Behind a plotter's rear cross member, a plate must hold the controller board upright. Give positions as distance right of the machine's middle and height above the table. The member offers a slot for M5 screws at height 25 anywhere along its length. The board is 70 × 59 mm, centred at (29.5, 34.5), and sits on M3 standoffs 6 mm long at (-1.5, 44.5), (48.5, 60), (-1.5, 9) and (60.5, 9). A 9 mm cable wrap rises beside the plate's left edge and has to be tied to it. Card 2 mm thick must slide beneath. A finger presses the board's switch down with about 10 N. The room is dry, and 300 are wanted each year.

Card 2 mm thick has to pass below, so the plate stops 3 mm above the table. From there it rises to 68 mm, which backs the whole board. It is 110 mm wide, because the two M5 screws must stand outside the board: at -25 and 70.5 mm their heads clear its edges and a driver reaches them with the board in place.

Laser-cut 5052-H32, 3 mm thick, is stiff enough for a 10 N push on the switch. It also gives six turns of thread for the M3 standoffs, so no nuts are needed behind the plate, above and below the cross member.

A 3.2 mm hole 9 mm in from the left edge takes the tie that holds the cable wrap against that edge. A tall slot and five more small holes are cut in the same pass. Corners have a 5 mm radius. After tapping, the plate is anodised black.

The part in FreeCAD (millimetres):

```python
"""Controller plate, drawn lying flat: x runs right from the machine's middle, y is the height above the table, and the board's side lies on z = 0."""

import FreeCAD as App
import Part
from FreeCAD import Vector

SHEET = 3.04
CLEAR = {2: 2.4, 3: 3.4, 4: 4.5, 5: 5.5}  # clearance holes by thread
PROFILE = 20
FOOT_H = 15
CROSSBAR_Z = FOOT_H + PROFILE / 2
SMALL_D = 3.2
PANEL_LEFT, PANEL_RIGHT, PANEL_LOW, PANEL_HIGH, PANEL_R = -33.5, 76.5, 3, 68, 5
PANEL_SLOT_AT, PANEL_SLOT = (-11.5, 42), (7.3, 32)
PANEL_TIE_HOLE = (-24.5, 38.5)
PANEL_HOLES = [PANEL_TIE_HOLE, (-13.5, 64), (-7, 60.5), (59, 60.5), (67, 63.5), (67, 38)]
PANEL_SCREWS = [(x, CROSSBAR_Z) for x in (-25, 70.5)]
BOARD_HOLES = [(-1.5, 44.5), (48.5, 60), (-1.5, 9), (60.5, 9)]


def outline(x0, x1, y0, y1, radius):
    """A rounded rectangle by its four edges."""
    plate = Part.makeBox(x1 - x0, y1 - y0, SHEET, Vector(x0, y0, 0))
    corners = [e for e in plate.Edges if e.BoundBox.ZLength > SHEET / 2]
    return plate.makeFillet(radius, corners)


def circles(d, places):
    return [Part.makeCylinder(d / 2, SHEET, Vector(x, y, 0)) for x, y in places]


plate = outline(PANEL_LEFT, PANEL_RIGHT, PANEL_LOW, PANEL_HIGH, PANEL_R)
holes = circles(SMALL_D, PANEL_HOLES)
holes += circles(CLEAR[5], PANEL_SCREWS)
holes += circles(3, BOARD_HOLES)  # tapped M3
x, y = PANEL_SLOT_AT
width, height = PANEL_SLOT
slot = outline(x - width / 2, x + width / 2, y - height / 2, y + height / 2, 1.5)
plate = plate.cut(holes + [slot])

result = plate
Part.show(result)
```
